In a prosthetic foot, the heel spring bends upward at each step toward the main spring above it. We want something soft between them, to take the knock out of heel strike.

Zero is the heel spring's flat upper face, with x forward from the leg's axis. That spring is 46 mm wide and reaches back to x = -62. The main spring is 42 mm wide; its underside curves up and back on a radius of 77.5 mm about x = 49, height 77.5, and so touches the heel spring at x = 49. Behind, stay ahead of x = -54, where the foot's shell laps over.

The heel sees up to 1,226 N at x = -44, but the springs carry most of it. It is closed in by the shell and gets warm and damp. 300 a year.

The space is a wedge of constant section, so the cushion can be cut from flat foam sheet by laser. A mould would gain nothing. It is glued to the heel spring. The sheet must be a closed-cell foam, such as EVA: an open-cell one would soak up the damp.

The upper front follows the main spring's 77.5 mm radius and touches it along the whole curve, so it starts to work as soon as the heel spring moves. The base runs from x = -32 to 12. In front of that the gap is under 9.4 mm and closes little, so foam there would do hardly anything.

The wedge is 36 mm tall. Its rear edge leans forward, from x = -32 at the base to -25 at the top, and stays well ahead of the shell.

The sheet is 25 mm thick, which becomes the cushion's width. Under the 42 mm spring this leaves 8.5 mm on each side for the foam to bulge.

The model, in CadQuery:

```python
"""Heel cushion, lying on its side as in the sheet: x forward from the leg's axis, y up from the heel spring, z across the foot, whose middle is at z = 12.5."""

import cadquery as cq

SHANK_THICK = 11.5
LEAF_R = 66
LEAF_X = -17
CUSHION_WIDE = 25

LEAF_BEND_X = LEAF_X + LEAF_R
LEAF_OUTER_R = LEAF_R + SHANK_THICK

leaf = (
    cq.Workplane("XY")
    .center(LEAF_BEND_X, LEAF_OUTER_R)
    .circle(LEAF_OUTER_R)
    .extrude(CUSHION_WIDE)
)

cushion = (
    cq.Workplane("XY")
    .polyline([(-32, 0), (12, 0), (12, 36), (-25, 36)])
    .close()
    .extrude(CUSHION_WIDE)
    .cut(leaf)
)

result = cushion
```
